A 2.6 t wafer grinder stands on four levelling studs, and under each one a pad must spread the load onto a rubber sole 90 mm across while the stud turns in it. Measured up from the stud's tip, which is a flat 14 mm across, the stud has a 24 mm neck with a snap ring of 25.6 mm outside diameter between 13 and 16.8 mm, a 30 mm shoulder at 27 mm and a spanner hexagon from 35 mm; the pad must stay on when the machine is lifted, and within 88 mm of the stud's axis, where the body's chamfered corner passes. If the machine rocks on two opposite feet one pad takes 12.8 kN; the floor is washed, and 120 pads are needed a year.

Levelling turns the stud under load, so the pad needs a plain socket with a hard floor. The socket is 24.5 mm in diameter and 26 mm deep. The stud's shoulder therefore stays 1 mm above the rim, and all the load goes through the tip: 12,800 / (π/4 x 14²) = 83 MPa, which C45 bears easily.

A groove of 27 mm in the socket takes the snap ring. When the machine is lifted, the ring catches under the 24.5 mm bore and carries only the weight of pad and sole.

The pad is 115 mm across, so it covers the 90 mm sole all round. Below the socket 22 mm of steel remain; across the middle they see about 6400 x 16 / (115 x 22² / 6) = 11 MPa. The top slopes outward so that wash water runs off, and chrome plating protects the steel outside. Some water can still enter by the 1 mm gap under the stud's shoulder, and plating hardly reaches the bottom of the socket, so the socket must be packed with grease before the stud goes in. Every surface is round, so it is turned from bar in two set-ups.

The part in FreeCAD (millimetres):

```python
"""Foot pad: z = 0 is its underside, and the stud's tip stands on z = 22."""

import FreeCAD as App
import Part
from FreeCAD import Vector

FOOT_D = 115
FOOT_H = 48
FOOT_SEAT = 22
FOOT_SOCKET = 24.5
FOOT_GROOVE = (27, 35, 39)


def boss(d, z0, z1):
    return Part.makeCylinder(d / 2, z1 - z0, Vector(0, 0, z0))


def turned(*profile):
    """Revolves a closed profile of (diameter, z) about z."""
    points = [Vector(d / 2, 0, z) for d, z in profile]
    section = Part.Face(Part.makePolygon(points + points[:1]))
    return section.revolve(Vector(0, 0, 0), Vector(0, 0, 1), 360)


FOOT_SOLE = [(FOOT_D - 4, 0), (FOOT_D, 2)]
FOOT_CROWN = [(38, FOOT_H), (38, 40), (44, 40), (FOOT_D - 8, 31), (FOOT_D, 26)]

foot = turned((0, 0), *FOOT_SOLE, *FOOT_CROWN[::-1], (0, FOOT_H))
foot = foot.cut(boss(FOOT_SOCKET, FOOT_SEAT, FOOT_H))  # the stud turns in it, and its snap ring keeps the pad on
foot = foot.cut(boss(*FOOT_GROOVE))

result = foot
Part.show(result)
```
